- Two 6001 bearings (12 × 28 × 8 mm) carry a feed shaft in one housing. This part keeps their outer rings apart and passes the pressing force from one to the other during assembly.
- Housing bore 28 mm, 30 mm long; the bearings' outer faces lie level with its two ends.
- The inner rings, 17 mm across, turn with the 12 mm shaft and must not be touched.
- The part stands still in service, dry and indoors, and goes in together with shaft and bearings.
- 150 are needed a year.

The bore's 30 mm less two 8 mm bearings leaves 14 mm, and that is the spacer's length. It is a plain ring turned from 6061 bar; the force is axial and brief, and aluminium cuts fast.

The outside is 27.8 mm, so it slides into the 28 mm bore with 0.2 mm of play while the bearings are pressed. The bore is 24 mm. That leaves a wall of 1.9 mm standing on the outer rings only, 3.5 mm away from the turning inner rings. The ring's section is π/4 × (27.8² − 24²) = 155 mm², so even 1,000 N of pressing gives only 6.5 MPa. Edges are chamfered 0.3 mm to enter the bore cleanly.

The model, in FreeCAD:

```python
"""Bearing spacer."""

import FreeCAD as App
import Part
from FreeCAD import Vector

REAR_BEARING_L = 30

length = REAR_BEARING_L - 16
bore = 24

# Both ends are chamfered.
body = Part.makeCylinder(27.8 / 2, length)
rims = [e for e in body.Edges if isinstance(e.Curve, Part.Circle)]
body = body.makeChamfer(0.3, rims)

result = body.cut(Part.makeCylinder(bore / 2, length + 2, Vector(0, 0, -1)))
Part.show(result)
```
